Please design the fork at the end of a robot's forearm. It holds the nodding tool head and a gear row on each side. Datum: wrist centre, x toward the tool, y along the bend axis.

- Forearm: face x -215, 54 spigot to x -189, eight M6 on 102, 6 mm pin at z 51. Two drive shafts, one inside the other, come through the spigot; their bevel pinions are up to 33 across and reach x -147.
- Tool head: 82 wide, 56 radius; its nose corner sweeps a radius of 69 over ±120°. Its tool flange, 50 across, swings with it and ends at x 85 when the head is straight.
- Head bearings, 50 x 65 x 7, outer faces y ±58; 62 mm seals from y ±43 to ±50.
- Gears, both sides, y ±59 to ±72.5: 93 across at x 0, 78 at x -82.5, 29 at x -132.75.
- Middle gears' posts: 12 mm spigot, M8 screw.
- Rear shafts' cartridges: 63 pilot, 82 flange against y ±49, four M4 on 72. They carry bevel gears of up to 61 mm between them.

Posts and cartridges turn 0.1 mm off centre to set play. Peaks: 100 N m bend, 40 flange. Oil inside, coolant outside. 1,500 yearly.

Mass at the end of the arm costs torque at every joint behind it, so this is aluminium A356. It is sand-cast round two cores, one for the bevel gears' room and one for the fork's slot, and milled from four sides.

The slot is 86 mm wide and leaves the head 2 mm on each side. Its root is shaped to the sweep of the head's nose and tool flange: nearest the centre in the middle, further back above and below, where the flange's corner comes to x -64 at 120°.

Each cheek is 15 mm thick from the slot to the floor of its gear pocket. That holds bearing and seal in one line. The pocket follows the gears at 48 mm radius in front and 43 mm behind, and ends in a flat face at y ±73 for a cover.

The holes for posts and cartridges are bored 0.1 mm off the gear axes, so turning those pieces moves the gears in or out of mesh. The rear room is 78 mm across, for the bevel gears. Two oil plugs sit underneath.

CAD program (CadQuery, mm):

```python
"""Wrist housing."""

import math
import cadquery as cq

DRILL_POINT = 140


def polar(r, angle, at=(0, 0)):
    return at[0] + r * math.cos(math.radians(angle)), at[1] + r * math.sin(math.radians(angle))


def ring(count, d, first=0, at=(0, 0)):
    return [polar(d / 2, first + 360 * k / count, at) for k in range(count)]


FOREARM_LENGTH = 795
DRAFT, LEAD_IN = 1.5, 0.5
SHIM = 0.5  # its thickness is chosen at assembly, for a bevel pair's backlash or a bearing pair's end float
THROW = 0.1  # of the idler pins and bearing carriers, which are turned to set the backlash of the wrist's spur gears
PITCH = {4: 0.7, 6: 1, 8: 1.25, 10: 1.5}
PLUG_TAP = 13
NOTCH = 4  # a gauge blade so thick enters the notches on both sides of a joint when its axis is at zero

GEAR_MODULE = 1.5
CROSS_PINION, IDLER, WRIST_WHEEL = 17, 50, 60  # teeth
IDLER_X = -GEAR_MODULE * (IDLER + WRIST_WHEEL) / 2
CROSS_X = IDLER_X - GEAR_MODULE * (CROSS_PINION + IDLER) / 2
WRIST_JOINT = 580
SPIGOT_END = 606
WRIST_SPIGOT = 54
WRIST_SCREWS, GUIDE_PIN = ring(8, 102, 22.5), (51, 0)
WRIST_BACK = WRIST_JOINT - FOREARM_LENGTH
FORK_GAP = 43
CHEEK_FLOOR = 58
CHEEK_FACE = 73
# x, half height, half width, n: 2 an ellipse, 6 nearly square
WRIST_ROWS = [(WRIST_BACK - 3, 59, 59, 2), (-205, 59, 66, 2.3), (-188, 59, 80, 3), (-165, 60, 91, 4.5),
              (-134, 60, 96, 6), (-70, 62, 96, 6), (64, 64, 96, 6)]
FORK_SLOT = [(-57, 0), (-70, -36), (-72, -90), (90, -90), (90, 90), (-72, 90), (-70, 36)]
WRIST_ROOM = [(-260, 0), (-260, 23), (-184, 23), (-172, 39), (-82, 39), (-82, 0)]
CHEEK_FRONT, CHEEK_REAR = 48, 43
SIDE_SCREWS = [polar(53, a) for a in (50, -50)] + [(-62, 51), (-62, -51)] + [polar(48, a, (CROSS_X, 0)) for a in (130, -130)]
CARRIER_D, CARRIER_FLANGE, CARRIER_SEAT = 63, 82, 49
CARRIER, IDLER_PIN = (CROSS_X, THROW), (IDLER_X, THROW)
CARRIER_SCREWS = ring(4, 72, 45, CARRIER)
IDLER_SPIGOT, WRIST_PLUGS, WRIST_PLUG_SEAT = 12, [(0, -110), (0, -160)], 57
TILT_BEARING = CHEEK_FLOOR - 7


def cross_section(x, high, wide, n, slope):
    """The outline across X at x. Both halves lean in from the middle by slope, the draft."""
    lean = min(slope * wide, 0.6 * high)
    fine = []
    for k in range(401):
        t = k * math.pi / 400
        rise = abs(math.sin(t)) ** (2 / n) if 0 < k < 400 else 0
        across = math.copysign(abs(math.cos(t)) ** (2 / n), math.cos(t))
        fine.append(cq.Vector(x, wide * rise, -(high - lean * rise) * across))
    run = [0]
    for a, b in zip(fine, fine[1:]):
        run.append(run[-1] + (b - a).Length)
    points = [fine[0]]
    for k in range(1, 12):
        s = run[-1] * k / 12
        i = max(j for j, length in enumerate(run) if length <= s)
        points.append(fine[i] + (fine[i + 1] - fine[i]) * ((s - run[i]) / (run[i + 1] - run[i])))
    points.append(fine[-1])
    edges = []
    for side in (1, -1):
        spots = [cq.Vector(p.x, side * p.y, p.z) for p in points]
        ways = [cq.Vector(0, side * way * wide, lean).normalized() * (run[-1] / 12) for way in (1, -1)]
        edges.append(cq.Edge.makeSpline(spots, tangents=ways, parameters=list(range(13)), scale=False))
    return cq.Wire.assembleEdges(edges)


def even(rows):
    """Rows at even steps, on curves that pass through the given ones and never overshoot them: a loft through uneven sections bulges."""
    steps = [math.hypot(b[0] - a[0], max(abs(b[1] - a[1]), abs(b[2] - a[2]))) for a, b in zip(rows, rows[1:])]
    rates = [[(v - u) / h for u, v in zip(a, b)] for a, b, h in zip(rows, rows[1:], steps)]
    slopes = [rates[0], *([2 * p * q / (p + q) if p * q > 0 else 0 for p, q in zip(a, b)] for a, b in zip(rates, rates[1:])), rates[-1]]
    out, count = [], min(max(round(sum(steps) / 15), 20), 40)
    for i in range(count):
        s, k = i * sum(steps) / (count - 1), 0
        while k < len(steps) - 1 and s > steps[k]:
            s, k = s - steps[k], k + 1
        t, h = s / steps[k], steps[k]
        out.append([(1 + 2 * t) * (1 - t) ** 2 * a + t * (1 - t) ** 2 * h * p + t * t * (3 - 2 * t) * b + t * t * (t - 1) * h * q
                    for a, b, p, q in zip(rows[k], rows[k + 1], slopes[k], slopes[k + 1])])
    return out


def body(rows):
    """A smooth solid along X through rows; the last row is closed as a barrel, which narrows at its tip, for draft."""
    x, high, wide, n = rows[-1]
    tip = [(x * math.sqrt(1 - f * f), high * f, wide * (1 - (1 - f) ** 4 * 1.3), n)
           for f in (1, 0.99, 0.97, 0.93, 0.87, 0.8, 0.7, 0.6, 0.5, 0.4, 0.3, 0.2, 0.12)]
    rows = even(rows[:-1] + tip)
    sections = []
    for k, row in enumerate(rows):
        a, b = rows[max(k - 1, 0)], rows[min(k + 1, len(rows) - 1)]
        steep = min(math.hypot(1, abs(b[1] - a[1]) / (b[0] - a[0])), 4)
        sections.append(cross_section(*row, math.tan(math.radians(DRAFT)) * steep))
    return cq.Workplane(obj=cq.Solid.makeLoft(sections))


def turned(plane, spots, profile):
    """Round bodies across a plane, from corners (r, height above the plane)."""
    solid = cq.Workplane("XZ").polyline(profile).close().revolve(360, (0, 0, 0), (0, 1, 0)).val()
    return cq.Workplane(plane).pushPoints(spots).eachpoint(lambda loc: solid.moved(loc), True)


def fit(plane, spot, d, top, floor):
    """A round seat with a lead-in at its top."""
    r = d / 2
    return turned(plane, [spot], [(0, floor), (r, floor), (r, top - LEAD_IN), (r + LEAD_IN + 0.2, top + 0.2), (0, top + 0.2)])


def holes(plane, spots, d, top, floor, kind):
    """Reamed or tapped holes; the drill goes in further, ahead of the tap or reamer."""
    if kind == "tap":
        core, end = round(d - PITCH[d] + 0.001, 1) / 2, floor - 2 * PITCH[d]
    else:
        core, end = (d - 0.2) / 2, floor - 1
    point = end - core / math.tan(math.radians(DRILL_POINT / 2))
    return turned(plane, spots, [(0, point), (core, end), (core, floor), (d / 2, floor), (d / 2, top + 0.2), (0, top + 0.2)])


# skin, with the joint face and both cover faces
housing = body(WRIST_ROWS).intersect(
    cq.Workplane("XY").box(300, 2 * CHEEK_FACE, 200, centered=(False, True, True)).translate((WRIST_BACK, 0, 0))
)

# rooms
room = cq.Workplane("XZ").polyline(WRIST_ROOM).close().revolve(360, (0, 0, 0), (1, 0, 0))
for x, r in ((-184, 4), (-172, 8), (-82, 10)):
    room = room.edges(cq.selectors.NearestToPointSelector((x, 0, 0))).fillet(r)

slot = cq.Workplane("XZ").polyline(FORK_SLOT).close().extrude(FORK_GAP, both=True)
for x, z, r in ((-57, 0, 56), (-70, -36, 20), (-70, 36, 20)):
    slot = slot.edges(cq.selectors.NearestToPointSelector((x, 0, z))).fillet(r)

housing = housing.cut(room).cut(slot)

# oil plugs: seat, thread and oil way
housing = housing.cut(turned("YX", WRIST_PLUGS, [
    (0, 36), (4.25, 36), (4.25, WRIST_PLUG_SEAT - PLUG_TAP), (5, WRIST_PLUG_SEAT - PLUG_TAP),
    (5, WRIST_PLUG_SEAT), (10, WRIST_PLUG_SEAT), (10, WRIST_PLUG_SEAT + 6), (0, WRIST_PLUG_SEAT + 6),
]))

# zero notch
housing = housing.cut(
    cq.Workplane("XY", origin=(0, FORK_GAP + 2, -59)).slot2D(10 + NOTCH, NOTCH, 90).extrude(-7)
)

# forearm joint: pilot, screws and guide pin
back = -WRIST_BACK
housing = (
    housing
    .cut(fit("ZY", (0, 0), WRIST_SPIGOT, back, FOREARM_LENGTH - SPIGOT_END - 1))
    .cut(holes("ZY", WRIST_SCREWS, 6, back, back - 15, "tap"))
    .cut(holes("ZY", [GUIDE_PIN], 6, back, back - 9, "ream"))
)

# gear pocket: the outline round the gears of one side
slope = math.degrees(math.asin((CHEEK_FRONT - CHEEK_REAR) / -CROSS_X))
pocket = (
    cq.Workplane("XZ", origin=(0, -CHEEK_FLOOR, 0))
    .moveTo(*polar(CHEEK_FRONT, -90 - slope))
    .threePointArc((CHEEK_FRONT, 0), polar(CHEEK_FRONT, 90 + slope))
    .lineTo(*polar(CHEEK_REAR, 90 + slope, (CROSS_X, 0)))
    .threePointArc((CROSS_X - CHEEK_REAR, 0), polar(CHEEK_REAR, -90 - slope, (CROSS_X, 0)))
    .close()
    .extrude(CHEEK_FACE - CHEEK_FLOOR + 1)
)
carrier_flange = (
    cq.Workplane("XZ", origin=(0, -CARRIER_SEAT, 0))
    .pushPoints([CARRIER])
    .circle((CARRIER_FLANGE + 1) / 2)
    .extrude(CHEEK_FLOOR - CARRIER_SEAT + 0.2)
)
side_cuts = [
    pocket,
    fit("XZ", (0, 0), 65, CHEEK_FLOOR, TILT_BEARING - SHIM),  # axis 5 bearing
    fit("XZ", (0, 0), 62, TILT_BEARING - SHIM, FORK_GAP - 1),  # axis 5 seal
    carrier_flange,
    fit("XZ", CARRIER, CARRIER_D, CARRIER_SEAT, 20),  # carrier pilot
    holes("XZ", [IDLER_PIN], IDLER_SPIGOT, CHEEK_FLOOR, CHEEK_FLOOR - 4.5, "ream"),
    holes("XZ", [IDLER_PIN], 8, CHEEK_FLOOR - 5, CHEEK_FLOOR - 21, "tap"),
    holes("XZ", CARRIER_SCREWS, 4, CARRIER_SEAT, CARRIER_SEAT - 9, "tap"),
    holes("XZ", SIDE_SCREWS, 4, CHEEK_FACE, CHEEK_FACE - 9, "tap"),  # cover screws
]

# both sides are alike, half a turn about X apart
for cut in side_cuts:
    housing = housing.cut(cut).cut(cut.rotate((0, 0, 0), (1, 0, 0), 180))

result = housing
```
